- Forms the temple pivot of a head magnifier, two to each, so 200,000 a year.
- Datum: the inner face of the innermost layer, against which a washer 4.3 x 12 x 1 mm must be held.
- From there outward it passes three plastic layers of 1.5 mm with 6.3 mm holes, a 0.3 mm steel washer with a 6.1 mm bore, and a wave spring 11.6 mm across.
- The steel washer and the spring lie in a recess in the outermost layer, 12.8 mm across and 1.5 mm deep; around it that layer is 3 mm thick.
- The spring must be held at 2 mm high, where it pushes with 60 N.
- The layers must stay free to turn, and the force must not depend on how hard the rivet is set.
- On the inside, at most 1.2 mm may stand beyond the washer; the wearer's temple is close, so no nickel there.
- The outer end is in plain view.

The spring's height sets the friction, so the rivet needs a shoulder that fixes its grip. The layers, steel washer and spring add up to 3 x 1.5 + 0.3 + 2 = 6.8 mm, and that is the shoulder's length. At 6 mm diameter it turns freely in the holes, and a tapered lead-in helps it through them.

The tail is 4 mm across with a 2.8 mm bore. It rolls outward over the backing washer, which rests against the shoulder, and stands 0.7 mm beyond it. The 60 N puts 60 / 6.4 = 9 MPa on the tail's wall.

I cold head it in cartridge brass, which is ductile enough to roll without splitting, and plate it with tin, since nickel is ruled out at the temple. The low domed head is 15 mm across and covers the spring.

The part in FreeCAD (millimetres):

```python
"""Pivot rivet. As set: the hollow tail is rolled over the backing washer.

z = 0 is the underside of the head and +z points outward; the inner face of the innermost layer lies at z = -GRIP.
"""

import math

import FreeCAD as App
import Part
from FreeCAD import Vector

EAR_X = 84
EAR_T = 3
RECESS = 1.5
PIVOT_FITTED = 2
PIVOT_SHIM_T = 0.3
STRIP_T = 1.5
STRAP_X = EAR_X - EAR_T - STRIP_T
BAND_X = STRAP_X - STRIP_T
HEAD_D, HEAD_RIM, HEAD_H = 15, 0.8, 1.9
SHOULDER_D, LEAD_IN, TAIL_D, TAIL_BORE, TAIL_FLOOR, ROLL_D, ROLL_H = 6, 0.4, 4, 2.8, 0.3, 5.8, 0.7
BACKING_T = 1
HEAD_X = EAR_X - RECESS + PIVOT_SHIM_T + PIVOT_FITTED  # the head stands 0.8 clear of the outermost layer (EAR), so that only the spring clamps
GRIP = HEAD_X - BAND_X

seat = -GRIP - BACKING_T
dome_h = HEAD_H - HEAD_RIM
dome_r = ((HEAD_D / 2) ** 2 + dome_h ** 2) / (2 * dome_h)
dome_mid = Vector(HEAD_D / 4, 0, HEAD_H - dome_r + math.sqrt(dome_r ** 2 - (HEAD_D / 4) ** 2))

outside = Part.makePolygon([
    Vector(HEAD_D / 2, 0, HEAD_RIM),
    Vector(HEAD_D / 2, 0, 0),
    Vector(SHOULDER_D / 2, 0, 0),
    Vector(SHOULDER_D / 2, 0, 2 * LEAD_IN - GRIP),
    Vector(SHOULDER_D / 2 - LEAD_IN, 0, -GRIP),
    Vector(TAIL_D / 2, 0, -GRIP),
    Vector(TAIL_D / 2, 0, seat),
    Vector(ROLL_D / 2, 0, seat),
])
roll = Part.Arc(
    Vector(ROLL_D / 2, 0, seat),
    Vector((ROLL_D + TAIL_BORE) / 4, 0, seat - ROLL_H),
    Vector(TAIL_BORE / 2, 0, seat),
).toShape()
bore = Part.makePolygon([
    Vector(TAIL_BORE / 2, 0, seat),
    Vector(TAIL_BORE / 2, 0, -GRIP - TAIL_FLOOR),
    Vector(0, 0, -GRIP),
    Vector(0, 0, HEAD_H),
])
dome = Part.Arc(Vector(0, 0, HEAD_H), dome_mid, Vector(HEAD_D / 2, 0, HEAD_RIM)).toShape()

profile = Part.Face(Part.Wire(outside.Edges + [roll] + bore.Edges + [dome]))
result = Part.makeSolid(profile.revolve(Vector(0, 0, 0), Vector(0, 0, 1), 360))
Part.show(result)
```
